This piece closes the bottom of an ultra-high-vacuum chamber and carries the chamber on its feet. A laser may shine down the vertical axis into it.

- Above: a CF160 knife-edge face, 203 outside, with 5/16-24 threads on a 181 circle, 20 bolts used, and a 2 mm copper gasket. This face is 44.5 above the table.
- Below, on the axis: a spare CF40 port that takes a 12.7 thick cap with six 1/4-28 bolts on 58.7. Cap, washers and heads hang 17.6 below this piece and must clear the table.
- Four feet, each 20 wide, at 45° to the main axes. Each supports the outer 4 mm of the underside and is held by one 1/4-28 bolt. Removing a foot must not disturb a seal.
- Load: air pressure, 2.2 kN, plus a 30 kg chamber.
- Bake at 120 °C; no leak paths, little reflected light.
- 50 a year.

The height decides the thickness. Of the 44.5 under the chamber face, the hanging cap takes 17.6 and the gasket gap 0.1, so 26.8 is the most I have. I take 22, the usual CF160 thickness. Air bends it very little: 1.24 × 0.1 × (83/20.8)² is about 2 MPa, roughly doubled at the central hole.

It is turned from 304L, with a knife edge on both faces and a 38.1 bore between them. The six CF40 threads are blind. Their drill points end 14.2 deep, which leaves 6.6 of metal to the upper recess, so no bolt hole can leak.

The feet get tapped holes of their own in the rim, at mid-thickness and midway between two seal bolts. A foot then comes off without loosening the gasket. The bore and the recess floor inside the gasket are painted black to take stray light; the knife edges stay bare. A laser on the axis passes down the bore and lands on the cap, which is black inside its gasket too. Two shallow radial grooves let helium reach the gasket for leak testing.

The model, in build123d:

```python
"""Base flange, drawn upside down: the CF160 face is z = 0, the underside with the spare port z = 22.
The feet have tapped holes of their own in the rim, between the seal's bolts."""

from collections import namedtuple
from math import radians, tan
from build123d import *

Thread = namedtuple("Thread", "d pitch core clear")
UNF_5_16 = Thread(7.94, 1.058, 6.9, 8.4)  # 5/16-24
UNF_1_4 = Thread(6.35, 0.907, 5.5, 6.7)  # 1/4-28
ConFlat = namedtuple("ConFlat", "d thick circle bolts thread wall tip gasket_bore")
CF160 = ConFlat(203, 22, 181, 20, UNF_5_16, 171.4, 166.1, 152.6)
CF40 = ConFlat(70, 12.7, 58.7, 6, UNF_1_4, 48.3, 41.9, 39)
KNIFE_DEPTH, RECESS_DEPTH = 0.65, 1.2
KNIFE_SLOPE, KNIFE_STEEP = 20, 60  # air side and vacuum side, from the face
KNIFE_ROOT = 0.5  # flat between the air side and the recess wall
FLANGE_CHAMFER = 0.5
MARK_W, MARK_DEPTH = 1.2, 0.35  # vee groove round each rim
LEAK_GROOVE_W, LEAK_GROOVE_DEPTH = 2, 0.6  # for the helium probe; its cutter stays above the knife tip
DRILL_POINT, HOLE_CHAMFER = 118, 0.3
Port = namedtuple("Port", "cf reach bore holes tapped drilled grooves groove_w groove_depth")
MEDIUM = Port(CF40, 118, 38.1, 6, 10, 12, (3, 8, 13), 2, 1.2)
REDUCER_TAPPED, REDUCER_DRILLED = 11, 12.5
FOOT_TAPPED, FOOT_DRILLED = 10.5, 13  # in the base flange's rim
ON_BASE = (Align.CENTER, Align.CENTER, Align.MIN)


def section(*points):
    """A closed outline of (radius, height) in the XZ plane."""
    with BuildSketch(Plane.XZ) as outline:
        with BuildLine():
            Polyline(*points, close=True)
        make_face()
    return outline.sketch


def knife_profile(cf):
    """A gasket recess with its knife edge, as (radius, depth below the face)."""
    wall, tip = cf.wall / 2, cf.tip / 2
    at_wall = KNIFE_DEPTH + (wall - KNIFE_ROOT - tip) * tan(radians(KNIFE_SLOPE))
    foot = tip - (RECESS_DEPTH - KNIFE_DEPTH) / tan(radians(KNIFE_STEEP))
    return [(0, 0), (wall, 0), (wall, at_wall), (wall - KNIFE_ROOT, at_wall), (tip, KNIFE_DEPTH), (foot, RECESS_DEPTH), (0, RECESS_DEPTH)]


def knife_recess(cf, face=0, way=1):
    """The section of that recess, sunk from the face along way."""
    return section(*[(r, face + way * depth) for r, depth in knife_profile(cf)])


def tapped_hole(thread, tapped, drilled, mouth=HOLE_CHAMFER):
    """The room of a blind tapped hole below z = 0."""
    major, core = thread.d / 2, thread.core / 2
    point = drilled + core / tan(radians(DRILL_POINT / 2))
    lead_in = [(major + mouth, 0), (major, -mouth)] if mouth else [(major, 0)]
    with BuildPart() as hole:
        revolve(section((0, 0), *lead_in, (major, -tapped), (core, -tapped), (core, -drilled), (0, -point)), Axis.Z)
    return hole.part


DIAGONALS = (45, 135, 225, 315)
FOOT_HOLES = [Rot(0, 0, azimuth) * Pos(CF160.d / 2, 0, CF160.thick / 2) * Rot(0, 90, 0) for azimuth in DIAGONALS]


def blank_flange(cf):
    """A ConFlat blank with its sealing face on z = 0."""
    rim, middle = cf.d / 2, cf.thick / 2
    with BuildPart() as flange:
        Cylinder(rim, cf.thick, align=ON_BASE)
        chamfer(flange.edges().filter_by(GeomType.CIRCLE), FLANGE_CHAMFER)
        revolve(section((rim, middle - MARK_W / 2), (rim, middle + MARK_W / 2), (rim - MARK_DEPTH, middle)), Axis.Z, mode=Mode.SUBTRACT)
        revolve(knife_recess(cf), Axis.Z, mode=Mode.SUBTRACT)
        with PolarLocations(cf.circle / 2, cf.bolts):
            Hole(cf.thread.clear / 2)
        with BuildSketch():
            with PolarLocations(rim, 2, start_angle=180 / cf.bolts):
                SlotCenterToCenter(cf.d - cf.wall, LEAK_GROOVE_W)
        extrude(amount=LEAK_GROOVE_DEPTH, mode=Mode.SUBTRACT)
    return flange.part


def reducing_flange(cf, twist=0):
    """A zero-length reducer with a tapped CF40 face on its back."""
    hole = tapped_hole(CF40.thread, REDUCER_TAPPED, REDUCER_DRILLED)
    with BuildPart() as flange:
        add(blank_flange(cf))
        Hole(MEDIUM.bore / 2)
        revolve(knife_recess(CF40, cf.thick, -1), Axis.Z, mode=Mode.SUBTRACT)
        with Locations((0, 0, cf.thick)), PolarLocations(CF40.circle / 2, CF40.bolts, start_angle=twist):
            add(hole, mode=Mode.SUBTRACT)
    return flange.part


hole, bore = tapped_hole(UNF_1_4, FOOT_TAPPED, FOOT_DRILLED, mouth=0), MEDIUM.bore / 2
with BuildPart() as flange:
    add(reducing_flange(CF160))
    chamfer(flange.edges().filter_by(GeomType.CIRCLE).sort_by_distance((bore, 0, RECESS_DEPTH))[0], FLANGE_CHAMFER)
    with Locations(*FOOT_HOLES):
        add(hole, mode=Mode.SUBTRACT)

result = flange.part
```
